Design the pawl that locks a switch's resting trigger until a cam lifts it. Datum: operating shaft, x right, z up, seen from the front; depths count from the front plate's rear.

- Pivot: 12 mm pin at (47.8, 34.3), usable from 7.2 to 20.2 mm deep
- Trigger: 3.5 to 13 mm deep. Its radial tooth face lies at -12°, from 39 to 44 mm radius, and pushes clockwise. Once thrown, its edge stops 15 mm from the pivot's axis, before its buffer gives.
- Cam: 13.5 to 19.9 mm deep, 45.5 mm radius; it comes round clockwise
- Return spring: on a 5 mm pin at (55, 0), pulling toward (43, -31) with 2.5 N/mm x 7.4 mm = 19 N

The tooth can pull with 80 N m / 41.8 mm = 1.9 kN. 1,000 operations, indoors, -25 to 40 °C. 3,000 a year.

One flat piece can do both jobs if it spans two layers. At 12.7 mm thick the pawl overlaps the trigger by 5.9 mm and the cam fully.

The nose has a radial face at -13°, 1° from the tooth, so it drops in freely. The tooth's pull passes about 3 mm to the side of the pivot that draws the nose deeper, so load cannot throw it out. The cam lifts the tip to 45.5 mm, 1.5 mm clear of the tooth.

Above the nose the pawl stays at least 46.8 mm out, so the cam passes under it before lifting. The 24 mm boss leaves the thrown trigger 3 mm for its buffer to give.

The tooth presses on 25 mm² with 76 MPa, and the nose bends at about 86 MPa at its root. The edges also slide and strike, so I use 450 HB wear steel, laser-cut, with both holes reamed. Steel this hard can turn brittle in zinc plating, so it is baked afterwards.

CAD program (CadQuery, mm):

```python
"""Pawl, seen from the front: the origin is on the operating shaft's axis, x right, y up (the brief's z).

z = 0 is the pawl's rear face, 19.9 mm deep; z runs toward the front plate.
"""

import math

import cadquery as cq


def polar(radius, angle):
    return cq.Vector(radius * math.cos(math.radians(angle)), radius * math.sin(math.radians(angle)))


CRANK_PIN_D = 12
TRIGGER_TURN = 45
TRIGGER_W = 32
FLOOR_R = 39
CAM_R = 45.5
HOOK_A = -13
PAWL_R = 50
PAWL_T = 12.7
PAWL_D = 24
OVERTRAVEL = 3
PAWL_ANCHORS = ((43, -31), (55, 0))
TRIGGER_A = 90 + TRIGGER_TURN / 2
PAWL_A = TRIGGER_A - TRIGGER_TURN
PAWL_AT = polar(PAWL_R, PAWL_A) + polar(-(TRIGGER_W + PAWL_D) / 2 - OVERTRAVEL, PAWL_A + 90)


def outline(corners, thickness):
    """A polygonal plate; a third number rounds its corner."""
    plate = cq.Workplane("XY").polyline([corner[:2] for corner in corners]).close().extrude(thickness)
    for x, y, radius in (corner for corner in corners if len(corner) > 2):
        corner_edge = cq.selectors.NearestToPointSelector((x, y, thickness / 2))
        plate = plate.edges("|Z").edges(corner_edge).fillet(radius)
    return plate


tip, root = polar(FLOOR_R, HOOK_A), polar(CAM_R + 3.5, HOOK_A)
pawl = outline(
    [
        (root.x, PAWL_AT.y),
        (root.x, root.y, 1),
        (tip.x, tip.y, 0.6),
        (37, -16, 1),
        (52, -22, 6),
        (64, -13, 8),
        (PAWL_AT.x + PAWL_D / 2 - 0.5, PAWL_AT.y),
    ],
    PAWL_T,
)
boss = cq.Workplane("XY").moveTo(PAWL_AT.x, PAWL_AT.y).circle(PAWL_D / 2).extrude(PAWL_T)
pin_hole = cq.Workplane("XY").moveTo(PAWL_AT.x, PAWL_AT.y).circle(CRANK_PIN_D / 2).extrude(PAWL_T)
anchor_hole = cq.Workplane("XY").pushPoints(PAWL_ANCHORS[1:]).circle(5 / 2).extrude(PAWL_T)

result = pawl.union(boss).cut(pin_hole).cut(anchor_hole)
```
